In a mini drill press this arm turns with the hand lever and pushes the drill head down. From the lever's axis, the head's flat pusher plate spans 23 to 30 mm ahead; its top face is 6.5 mm above the axis at rest and must go down 23 mm, against up to 19 N. A fixed 2 mm rod, 5.5 mm ahead and 13 mm below, is there to stop the arm at both ends of the stroke. A hub on the lever offers a spigot 3.9 mm across and 2.5 mm long, and two M2 threads on a 10 mm circle; at rest their line leans 9 degrees forward of upright. The yearly number is 5,000.

All the working shapes lie in one plane, which makes this a laser-cut piece of 3 mm plywood. The arm is 10 mm wide, with a round nose centred 27 mm from the axis. Above level its straight underside bears on the plate's rear edge; below level the nose slides on the plate without digging in. It starts 28 degrees above level and ends 25 degrees below, which gives the 23 mm.

Two fingers meet the fixed rod. A heel 6 mm wide rests against it at the top. At full depth a lug 4 mm wide beds on it with a round seat 0.5 mm deep, so the stop presses on an arc of wood and not on a line.

Around the axis the arm swells to 16 mm for the 4 mm spigot hole and two 2.2 mm screw holes. At the edge of that disc 19 N acts at 19 mm. On a section 3 x 10 mm that is about 7 MPa, well within plywood.

The model, in build123d:

```python
"""Feed arm. Its nose presses the lower plate; the cross rod stops its heel at rest, and beds in its lug at full depth.

Drawn lying flat, with the arm level and the lever's axis along z: ahead is -x, and up is +y."""

from math import asin, atan2, cos, degrees, hypot, radians, sin
from build123d import *

PLY = 3  # sanded laser ply
ROD_D = 2
CROSS_X = 82.5
CROSS_Z = 60
ARM_TOP = 101.5
ARM_UNDER = ARM_TOP - PLY
SPACER_X = 61.5
SPACER_L = 19
PLATE_W = 7
PLATE_TOP = ARM_UNDER - SPACER_L
STROKE = 23  # takes the bit's whole point into the table's hole
PIVOT_X, PIVOT_Z = 88, 73
LEVER_DROOP = 9
FEED_L, FEED_W, FEED_HUB_R = 27, 10, 8
HEEL_L, HEEL_W, LUG_W, LUG_SEAT = 15, 6, 4, 0.5  # they meet the cross rod at rest and at full depth
HUB_SEAT = 4
HUB_PCD = 10
HUB_BOLT_HOLE = 2.2
CORNER = (PIVOT_X - SPACER_X - PLATE_W / 2, PLATE_TOP - PIVOT_Z)  # the lower plate's rear edge, from the pivot
FEED_UP = degrees(atan2(CORNER[1], CORNER[0]) + asin(FEED_W / 2 / hypot(*CORNER)))
FEED_DOWN = degrees(asin((STROKE - CORNER[1] - FEED_W / 2) / FEED_L))
CROSS = (PIVOT_X - CROSS_X, PIVOT_Z - CROSS_Z)
CROSS_R, CROSS_ANGLE = hypot(*CROSS), degrees(atan2(CROSS[1], CROSS[0]))
HEEL_ANGLE = FEED_UP + CROSS_ANGLE + degrees(asin((HEEL_W + ROD_D) / 2 / CROSS_R))


def polar(radius, angle):
    return radius * cos(radians(angle)), radius * sin(radians(angle))


rod_angle = 180 + CROSS_ANGLE - FEED_DOWN
lug_end = polar(CROSS_R, rod_angle - degrees(((ROD_D + LUG_W) / 2 - LUG_SEAT) / CROSS_R))
with BuildPart() as arm:
    with BuildSketch():
        Circle(FEED_HUB_R)
        SlotCenterPoint((-FEED_L / 2, 0), (0, 0), FEED_W)
        SlotCenterPoint(polar(HEEL_L / 2, 180 + HEEL_ANGLE), (0, 0), HEEL_W)
        SlotCenterPoint((-CROSS_R, -FEED_W / 4), lug_end, LUG_W)
        with Locations(polar(CROSS_R, rod_angle)):
            Circle(ROD_D / 2, mode=Mode.SUBTRACT)
        Circle(HUB_SEAT / 2, mode=Mode.SUBTRACT)
        with PolarLocations(HUB_PCD / 2, 2, start_angle=90 + FEED_UP + LEVER_DROOP):
            Circle(HUB_BOLT_HOLE / 2, mode=Mode.SUBTRACT)
    extrude(amount=PLY)

result = arm.part
```
